Design the louvred panel for the left side of a toy truck's bonnet, 50,000 a year, able to resist a child's 90 N pull. The bonnet's side is 48.6 mm from the centre plane at X 298, Z 100 and closes in by 0.185 mm per mm forward and 0.14 per mm upward; the panel has from X 291 to the nose joint at X 346, below an upper edge that falls from Z 110 to 103. Two 3.2 mm holes, at X 304, Z 100.3 and X 336, Z 96.3, run straight inward through the 2 mm bonnet wall and then, after a gap of 10 mm at the rear hole and 5 mm at the front one, through an inner wall whose far face is 32 mm from the centre plane, with open space beyond.

The panel is ABS, moulded flat to the bonnet's slope and about 1.7 mm thick. Its 17 columns of slots are blind, 0.7 mm deep, so they look like louvres and leave a closed wall behind them. The front columns are split into two rows.

Fixing it is the real question. A staking tool has to come in line with the peg, and the 5 to 10 mm between the two walls leaves no room for one. So the pegs run on through the inner wall and are heat-staked in the open space beyond. That makes them about 16 and 11 mm long. They start at 3 mm and taper for the mould, which leaves the longer one 2.66 mm at its head: 90 N on that peg alone is 90 / 5.6 = 16 MPa, well within ABS.

The model, in FreeCAD:

```python
"""Left vent."""

import math
import FreeCAD as App
import Part
from FreeCAD import Vector

DRAFT = 0.6
LEAN = math.tan(math.radians(DRAFT))
PEG_D = 3.0
STAKE_D = 4.8
STAKE_H = 1.2
SILL_Z = 17.0
FRAME_Y, FRAME_TIP = 33.5, 1.5  # the walls that carry the axles
BELT_Z = 112.0
BONNET_SIDE = ((298.0, 48.6, 100.0), 0.185, 0.14)  # a point of the side, its taper forward and upward
VENT_PEGS = [(304.0, 100.3), (336.0, 96.3)]
VENT_SIDE, VENT_T, VENT_SLOTS = [(298, 96.5, 1.5), (345.7, 89.5), (345.7, 99.8), (298, 105, 1.5)], 1.8, 17


def prism(points, near, far):
    """An outline (x, z) drawn out along y, between two distances from the bonnet's side."""
    corners = [Vector(p[0], bonnet_y(p[0], p[1]) + near, p[1]) for p in points]
    return Part.Face(Part.makePolygon([*corners, corners[0]])).extrude(Vector(0, far - near, 0))


def stake(x, z, root, room):
    """A peg that reaches from its root through the axle wall, with a head in the room there."""
    length = root - frame_y(z) + STAKE_H / 2
    peg = Part.makeCone(PEG_D / 2, PEG_D / 2 - length * LEAN, length, Vector(x, root, z), Vector(0, -1, 0))
    head = Part.makeCylinder(STAKE_D / 2, 2 * STAKE_H, Vector(x, frame_y(z) - STAKE_H, z), Vector(0, 1, 0))
    return peg.fuse(head.common(room))


def bonnet_y(x, z):
    (x0, y0, z0), taper, tumble = BONNET_SIDE
    return y0 - taper * (x - x0) - tumble * (z - z0)


def frame_y(z):
    """Half the room between the walls that carry the axles."""
    return FRAME_Y - FRAME_TIP / 2 - (z - SILL_Z) * LEAN * 0.9


def between_wings(top=100.0, gap=0.0):
    """The left half of the room between the axle walls, clear of the wall by gap."""
    corners = [(0, 0), (frame_y(0) - gap, 0), (frame_y(top) - gap, top), (0, top), (0, 0)]
    return Part.Face(Part.makePolygon([Vector(0, y, z) for y, z in corners])).extrude(Vector(400, 0, 0))


def make_left_vent():
    (x0, low0, radius), (x1, low1), (_, high1), (_, high0, _) = VENT_SIDE
    height = lambda x, t: (1 - t) * (low0 + (low1 - low0) * (x - x0) / (x1 - x0)) + t * (high0 + (high1 - high0) * (x - x0) / (x1 - x0))
    slots = []
    for k in range(VENT_SLOTS):
        x = x0 + 2 + k * (x1 - x0 - 2.6) / VENT_SLOTS
        for a, b in [(0.17, 0.83)] if k < 4 else [(0.15, 0.43), (0.57, 0.85)]:
            slots.append(prism([(x, height(x, a)), (x + 1.6, height(x + 1.6, a)), (x + 1.6, height(x + 1.6, b)), (x, height(x, b))], VENT_T - 0.7, VENT_T + 1))
    vent = prism(VENT_SIDE, 0.05, VENT_T)
    # the two rear corners, along y
    corners = [e for e in vent.Edges if e.BoundBox.XMax < x0 + 0.01 and e.BoundBox.ZLength < 0.01]
    vent = vent.makeFillet(radius, corners)
    vent = vent.cut(slots)
    room = between_wings(BELT_Z, 0.02)
    for x, z in VENT_PEGS:  # they pass through bonnet and axle wall, and are staked in the open space beyond the axle wall
        root = bonnet_y(x, z) + 0.6
        vent = vent.fuse(stake(x, z, root, room))
    return vent.removeSplitter()


result = make_left_vent()
Part.show(result)
```
